This body turns a bought frameless motor kit into a unit that bolts on a planetary reducer, inside the sealed head of a picking robot. Heights count from the reducer's face. There, a 28 mm bore centres the motor, and four M4 threads sit on a 61.5 mm circle. The reducer's clamp hub turns in that bore, from 3.5 mm below the face. The front bearing, 22 mm outside and 6 mm wide, lies from 3 to 9 mm; it must slide, with a 1.6 mm wave spring on its reducer side. The stator, 55 mm by 32 mm, starts at 12 mm, and its winding needs 3 mm of air to metal. A rear shield closes the body at 60 mm, centred in the stator's bore and held by four M3 screws on the same circle, 45° from the M4s. An M12×1 socket enters from the side at 50 mm, midway between an M4 and an M3 screw. Flange screws around the body limit it to 72 mm diameter. Peak torque is 1 Nm; 60 are made yearly.

Rotor and stator must share one axis, so the stator's 55 mm bore and the bearing's seat are bored in one clamping. I turn the body from 6061 bar, which machines easily and carries the winding's heat to the reducer.

The outside is 68 mm, leaving a 6.5 mm wall. The four 4.3 mm holes for the long screws run through its full length, with 1.1 mm of metal on either side. The M3 threads sit between them.

A step to 51 mm bore stops the stator at 12 mm and keeps the 3 mm of air before the end wall. The bearing seat is 22.015 mm, so the outer ring can slide. A lip with a 16 mm bore supports the wave spring. The front spigot is 27.98 mm, 2.8 mm long, for the reducer's bore, and ends 0.7 mm short of the clamp hub.

The socket's thread breaks into the free room behind the stator, which ends at 44 mm, so its leads need no channel.

The part in FreeCAD (millimetres):

```python
"""Wrist motor housing. Here z counts from the reducer's output face; the face that the motor bolts on, the brief's datum, lies at z = 48."""

import math
import FreeCAD as App
import Part
from FreeCAD import Vector

body_z, spigot_d, motor_d, motor_l, front_wall = 48, 28, 68, 60, 9
stator_d, winding_gap = 55, 3
bearing_d, bearing_w = 22, 6  # 6900
WAVE_SPRING = (16.9, 0.3, 1.6)  # bore, strip, working height
BEARING_FLOAT = 0.015
TIE_HOLE = 4.3
PLUG_ANGLE = 202.5
PITCH = {3: 0.5}
Z = Vector(0, 0, 1)


def ring(d, count, z=0, start=0):
    """Spots evenly spaced on a pitch circle."""
    angles = [math.radians(start + 360 * k / count) for k in range(count)]
    return [Vector(d / 2 * math.cos(a), d / 2 * math.sin(a), z) for a in angles]


def drill(shape, spots, out, d, depth):
    """Holes from a face that looks along out."""
    for spot in spots:
        shape = shape.cut(Part.makeCylinder(d / 2, depth, spot, -out))
    return shape


def tap(shape, spots, out, d, depth, through=False):
    shape = drill(shape, spots, out, d, depth)
    if not through:
        pitch = PITCH[d]
        shape = drill(shape, spots, out, d - pitch, depth + 3 * pitch)
    return shape


def contour(corners):
    """A turned outline from corners (diameter, z, chamfer)."""
    spots = [Vector(c[0] / 2, 0, c[1]) for c in corners]
    points = []
    for k, corner in enumerate(corners):
        here = spots[k]
        if len(corner) > 2:
            for n in (spots[k - 1], spots[(k + 1) % len(spots)]):
                points.append(here + (n - here).normalize() * corner[2])
        else:
            points.append(here)
    return points


def turned(corners):
    points = contour(corners)
    face = Part.Face(Part.makePolygon(points + points[:1]))
    return face.revolve(Vector(0, 0, 0), Z, 360)


# Heights along the drive's axis
wall_z = body_z + front_wall
front_z = wall_z - bearing_w
stator_z = wall_z + winding_gap
motor_end = body_z + motor_l
wave_seat = front_z - WAVE_SPRING[2]  # the height of the lip that the wave spring stands on

shield_circle = (motor_d + stator_d) / 2
seat = bearing_d + BEARING_FLOAT
lip = int(WAVE_SPRING[0])

piece = turned([
    (lip, body_z - 2.8),
    (spigot_d - 0.02, body_z - 2.8, 0.5),
    (spigot_d - 0.02, body_z),
    (motor_d, body_z, 0.5),
    (motor_d, motor_end, 0.5),
    (stator_d, motor_end, 0.5),
    (stator_d, stator_z),
    (stator_d - 4, stator_z),
    (stator_d - 4, wall_z),
    (seat, wall_z, 0.5),
    (seat, wave_seat),
    (lip, wave_seat),
])

# Tie holes, drilled halfway from each end
for z, out in ((motor_end, Z), (body_z, -Z)):
    piece = drill(piece, ring(shield_circle, 4, z), out, TIE_HOLE, motor_l / 2)
piece = tap(piece, ring(shield_circle, 4, motor_end, 45), Z, 3, 9)

# The motor socket opens into the free room behind the winding.
plug_out = Vector(math.cos(math.radians(PLUG_ANGLE)), math.sin(math.radians(PLUG_ANGLE)), 0)
motor_socket = plug_out * (motor_d / 2) + Z * (motor_end - 10)
piece = tap(piece, [motor_socket], plug_out, 12, 8, True)

result = piece
Part.show(result)
```
